This piece joins the turning drive of a robot's base: it sits between the turret casting and the strain wave gear unit, and carries the motor. 1,000 a year.

Datum: the casting's face, with everything on one axis.

- Casting: bore 84, twelve M5 on 120.
- Gear unit, on the other side: flange 130, pilot 84 and 3 mm long, sealed by an O-ring of 90 in its own face. The pilot is a ring, open inside 62.4 mm. Its twelve M5 screws pass through your piece into the casting.
- Motor: 60 mm square, four M5 on 70, 14 mm long, with 7 mm of that in its own flange. A ring of 62 with an O-ring centres it.
- The wave generator, 60 mm across, must draw out backward with the motor while the gear stays bolted.

Peak torque is 167 N m, tilt up to 335 N m. The gear is greased through two M5 fittings beside the motor, and no grease may leak out.

Everything here is round and concentric, so it is turned from 6061-T6 bar, then drilled and tapped. Torque and tilt pass straight through the clamped flange: 130 mm across, 12 mm thick, with twelve 5.5 mm holes.

The 62 mm bore lets the 60 mm wave generator through and centres the motor's ring. Its rear edge opens by 0.4 mm over 1.1 mm, so the O-ring isn't cut.

The spigot is 6 mm long, more than centring needs, because the motor's threads are in it. With the recess for the gear's pilot 5 mm deep, 13 mm of metal is left, enough for M5 threads 8.3 mm deep that stay blind, so no grease escapes along the screws.

The two grease threads are on a circle of 73, beside the motor's flats. They come out under the gear's pilot ring. The pilot is only 3 mm long, and the 2 mm left under it lets the grease through to the middle.

The model, in build123d:

```python
"""Swivel motor plate."""

import math
from typing import NamedTuple
from build123d import *

FLIP = Rot(180, 0, 0)


def up(z):
    return Pos(0, 0, z)


def bolt_circle(place, d, count, start=0):
    return [place * Rot(0, 0, start + 360 * k / count) * Pos(d / 2, 0) for k in range(count)]


class Holes(NamedTuple):
    """Like holes. kind: drill, blind, tap, tap through, ream, seat (flat floor), bore (a fit, with a lead-in) or slot (it runs along x). Each place is a mouth, z out of the metal."""
    kind: str
    d: float
    depth: float
    places: list
    run: float = 0


class Gear(NamedTuple):
    """A strain wave unit with its crossed roller bearing. z = 0 is its mounting face, the output looks along +z."""
    flange: float
    flange_t: float
    body: float
    length: float
    boss: float
    pilot: float
    circle: float
    bolts: int
    bolt: int
    out_circle: float
    out_bolt: int
    cup: float
    cup_depth: float
    bore: float
    o_ring: float
    grams: float


class Motor(NamedTuple):
    """A servo motor with brake, encoder and shaft seal. z = 0 is its flange, the shaft looks along +z, its two flying leads leave outlets on +y.
    ear: the flange's thickness at its four plain holes; 0 on the version whose flange is tapped. lead: the power lead's diameter."""
    watts: int
    square: float
    corners: float
    length: float
    pilot: float
    circle: float
    bolt: int
    shaft: float
    shaft_length: float
    key: float
    end_screw: int
    ear: float
    lead: float
    grams: float


DRAFT = 1.5
FIT = 0.04
LEAD_IN = 0.5
PITCH = {3: 0.5, 4: 0.7, 5: 0.8, 6: 1, 8: 1.25, 10: 1.5, 20: 1.5}
CLEAR = {3: 3.4, 4: 4.5, 5: 5.5, 6: 6.6, 8: 9, 10: 11}
SEAL_RISE, SEAL_RAMP = 0.4, 1.1  # the lead-in of 20 degrees over which a lip or an O-ring goes on
GEAR25W = Gear(130, 38, 110, 46, 92, 84, 120, 12, 5, 42, 8, 62, 28, 20, 90, 3900)
GEAR25 = Gear(107, 10, 86, 46, 67, 67, 96, 8, 5, 42, 8, 62, 28, 20, 82, 1500)
GEAR20 = Gear(93, 10, 72, 38, 56, 56, 82, 6, 5, 32, 6, 51, 24, 14, 64, 980)
GEAR_PILOT = 3
MOTOR200 = Motor(200, 60, 80, 115, 50, 70, 5, 14, 30, 5, 5, 7, 6, 1500)
MOTOR_PLATE = {GEAR25W: (12, 84, 62), GEAR25: (10, 84, 62), GEAR20: (8, 70, 54)}  # thickness, spigot, and the bore that the wave generator passes
GREASE_CIRCLE = 73
ADAPTER_CIRCLE = 62
SPIGOT = 4
PLATE_SPIGOT, MOTOR_THREAD = {GEAR25W: 6, GEAR25: 6, GEAR20: SPIGOT}, 8.3  # length of a motor plate's spigot; depth of the large motors' threads in it


def rounded(*corners):
    """A polygon. A third number rounds that corner, or chamfers it if negative."""
    with BuildSketch() as sketch:
        Polygon(*[corner[:2] for corner in corners], align=None)
        for u, v, *size in corners:
            if size:
                (fillet if size[0] > 0 else chamfer)(sketch.vertices().sort_by_distance((u, v, 0))[0], abs(size[0]))
    return sketch.sketch


def wrapped(*circles, inset=0):
    """The outline that a band takes counter-clockwise round circles (x, y, r); a negative radius is a hollow."""
    circles, tangents = [(u, v, r - inset) for u, v, r in circles], []
    for (u, v, r), (p, q, s) in zip(circles, circles[1:] + circles[:1]):
        way = math.atan2(q - v, p - u) - math.acos((r - s) / math.hypot(p - u, q - v))
        tangents.append(((u + r * math.cos(way), v + r * math.sin(way)), (p + s * math.cos(way), q + s * math.sin(way))))
    with BuildSketch() as sketch:
        with BuildLine():
            for (start, end), (after, _) in zip(tangents, tangents[1:] + tangents[:1]):
                TangentArc(end, after, tangent=Line(start, end) % 1)
        make_face()
    return sketch.sketch


def slab(outline, place, *reaches, edge=0, draft=DRAFT):
    """An outline drawn out from its place with draft, to one side or both, its far edges rounded."""
    with BuildPart() as body:
        for reach in reaches:
            way, face = Plane(place).z_dir * math.copysign(1, reach), (place * outline).face()
            extrude(face if face.normal_at().dot(way) > 0 else -face, abs(reach), dir=way, taper=draft)
            if edge:
                fillet(body.faces().sort_by(Axis((0, 0, 0), way))[-1].edges(), edge)
    return body.part


def turned(place, *corners):
    """A section (r, z) turned about the z of its place."""
    with BuildPart() as body:
        revolve(place * (Plane.XZ * rounded(*corners)), Axis(place))
    return body.part


def tap_drill(d):
    return round(d - PITCH[d], 1)


def hole_section(kind, d, depth):
    r = d / 2
    if kind == "tap":
        core, drilled = tap_drill(d) / 2, depth + 3 * PITCH[d]
        return [(0, 0), (r, 0), (r, -depth), (core, -depth), (core, -drilled), (0, -drilled - core * math.tan(math.radians(31)))]
    if kind == "blind":
        return [(0, 0), (r, 0), (r, -depth), (0, -depth - r * math.tan(math.radians(31)))]
    if kind == "bore":
        return [(0, 0), (r + LEAD_IN, 0), (r, -LEAD_IN), (r, -depth), (0, -depth)]
    over = 4 if kind == "seat" else 0
    return [(0, over), (r, over), (r, -depth), (0, -depth)]


def sink(holes):
    """Cuts a table of holes into the part that is being built."""
    cutters = []
    for kind, d, depth, places, run in holes.values():
        cutter = slab(wrapped((0, 0, d / 2), (run, 0, d / 2)), Location(), -depth, draft=0) if run else turned(Location(), *hole_section(kind, d, depth))
        cutters += [place * cutter for place in places]
    add(cutters, mode=Mode.SUBTRACT)


def flange_bolts(place, gear):
    return bolt_circle(place, gear.circle, gear.bolts, 22.5 if gear.bolts == 8 else 0)


def motor_bolts(place, motor):
    return bolt_circle(place, motor.circle, 4, 45)


def plate_floor(gear):
    """The floor of the recess for the gear unit's pilot."""
    return MOTOR_PLATE[gear][0] - GEAR_PILOT - (2 if gear is GEAR25W else 0.5)


def motor_plate_section(gear):
    """Lies between casting and gear unit. z = 0 lies on the casting.
    The motor draws out of it backward with its wave generator, while the joint stays bolted up."""
    thick, spigot, bore = MOTOR_PLATE[gear]
    back, floor, r = -PLATE_SPIGOT[gear], plate_floor(gear), (spigot - FIT) / 2
    return [(bore / 2, back + SEAL_RAMP), (bore / 2 + SEAL_RISE, back), (r, back, -LEAD_IN), (r, 0), (gear.flange / 2, 0, -LEAD_IN), (gear.flange / 2, thick, -LEAD_IN),
            (gear.pilot / 2, thick, -LEAD_IN), (gear.pilot / 2, floor), (bore / 2, floor)]


SWIVEL_GREASE = bolt_circle(up(-PLATE_SPIGOT[GEAR25W]) * FLIP, GREASE_CIRCLE, 2)


def motor_plate_holes(gear):
    """The motor's threads are blind, so that no grease passes them."""
    back, thick = up(-PLATE_SPIGOT[gear]) * FLIP, MOTOR_PLATE[gear][0]
    tapped = Holes("tap", 3, 6, bolt_circle(back, ADAPTER_CIRCLE, 4, 45)) if gear is GEAR20 else Holes("tap", MOTOR200.bolt, MOTOR_THREAD, motor_bolts(back, MOTOR200))
    holes = {"unit holes": Holes("drill", CLEAR[gear.bolt], thick, flange_bolts(FLIP, gear)), "motor threads": tapped}
    if gear is GEAR25W:
        holes["grease threads"] = Holes("tap through", 5, PLATE_SPIGOT[gear] + plate_floor(gear), SWIVEL_GREASE)
    return holes


section = motor_plate_section(GEAR25W)
holes = motor_plate_holes(GEAR25W)

with BuildPart() as piece:
    revolve(Plane.XZ * rounded(*section), Axis.Z)
    if holes:
        sink(holes)

result = piece.part
```
